Air leaves a dust-bag chamber through its side and must reach a blower under the floor next to it. This part joins the two. Datum: floor under the dock, on its centre line, below the parked robot's centre; y toward the wall.

- The chamber's side is at x 45.2, at the middle of its window's height, and leans 1 degree, away from the part toward the foot. Its window spans y 202 to 232, z 127 to 150. A foam gasket, 3 thick, is to be squeezed to 2.1.
- The compartment's floor is at z 113, with a 34 mm hole at (92, 218).
- A kerb round the hole, 7 high, spans x 49 to 111.9 and y 198.6 to 238.9, with far corners of radius 14 and near ones of 1.2. Spilled water may stand outside it.
- Two posts, 6.4 across, end at z 120.5, at (70, 245.4) and (118.4, 220). Each has a 2.3 mm pilot hole for a thread-forming screw 2.9.
- A water tank ends at y 194; the outer walls are at x 152 and y 266.

Suction reaches 20 kPa. We build 100,000 a year.

The floor already closes the underside, so the duct is a box open below: one ABS moulding with 2 mm walls and a single slide for the window.

It fits over the kerb with 0.1 mm for cement. Water outside then meets a glued joint and a 7 mm step before it can reach the blower.

The face toward the chamber starts at x 46.9 and leans 1 degree. That is the mould's draft, and it also runs parallel to the chamber's side, so the gasket is squeezed evenly to 2.1.

The roof is at z 154, which leaves 39 mm over the hole for the air to turn down. Suction loads it with 67 x 44.5 mm x 0.02 MPa = 60 N. Over the 40 mm inner width that bends the 2 mm roof to about 4 MPa, so it needs no ribs. The far corners have a radius of 16 to follow the kerb.

The kerb locates the duct, as its gap of 0.1 mm is closer than the 0.3 mm round the posts. Two ears sit like cups over the posts, and a screw through each holds the duct down while the cement sets.

The model, in CadQuery:

```python
"""Outlet duct. From the bag's chamber to the blower. The compartment's floor closes it below, and it is cemented over a kerb there, so that no spill is sucked in."""

import cadquery as cq

WALL = 2
DOCK_WALL = 3
DRAFT = 1
COVE = WALL / 2
BOSS = 6.4
CLEAR = 3.3
EAR_T = 2
BODY_Z = 110
BODY_TOP = BODY_Z + DOCK_WALL
DOCK_BOSS_Z = BODY_TOP + 7.5
CHAMBER_OUTLET, OUTLET_X = (202, 232, 127, 150), 46.9
OUTLET_EARS = [(70, 245.4), (118.4, 220)]


def discs(d, centres, z0, z1, draft=DRAFT):
    """Round pads from z0, where they have their size, to z1, narrowing by the draft."""
    plane = cq.Workplane("XY", origin=(0, 0, z0))
    return plane.pushPoints(centres).circle(d / 2).extrude(z1 - z0, taper=draft)


def cup_ears(body, centres, foot, seat):
    """Ears that sit like cups over the bosses below them."""
    d = BOSS + 0.6
    return (
        body.union(discs(d + 3.4, centres, foot, seat + EAR_T))
        .cut(discs(d, centres, foot, seat))
        .cut(discs(CLEAR, centres, seat, seat + EAR_T, 0))
    )


def outlet_plan(inset):
    y0, y1 = CHAMBER_OUTLET[0] - 5.5 + inset, CHAMBER_OUTLET[1] + 9 - inset
    x0, x1 = OUTLET_X + inset, 114 - inset
    r = 16 - inset
    return (
        cq.Workplane("XY", origin=(0, 0, BODY_TOP))
        .moveTo(x0, y0)
        .lineTo(x1 - r, y0)
        .tangentArcPoint((r, r))
        .lineTo(x1, y1 - r)
        .tangentArcPoint((-r, r))
        .lineTo(x0, y1)
        .close()
    )


def outlet_mouth():
    y0, y1, z0, z1 = CHAMBER_OUTLET
    return (
        cq.Workplane("YZ")
        .center((y0 + y1) / 2, (z0 + z1) / 2)
        .rect(y1 - y0, z1 - z0)
        .extrude(OUTLET_X + 5)
        .edges("|X")
        .fillet(3)
    )


# The air in the duct, open below: its upright corners are rounded, then all round its ceiling.
room = (
    outlet_plan(WALL)
    .extrude(CHAMBER_OUTLET[3] + 2 - BODY_TOP, taper=DRAFT)
    .faces("<X")
    .edges("not #Z")
    .fillet(1.2 * COVE)
    .faces(">Z")
    .edges()
    .fillet(COVE)
)

duct = outlet_plan(0).extrude(CHAMBER_OUTLET[3] + 2 + WALL - BODY_TOP, taper=DRAFT)
duct = cup_ears(duct, OUTLET_EARS, BODY_TOP, DOCK_BOSS_Z)
duct = duct.cut(room).cut(outlet_mouth())

result = duct
```
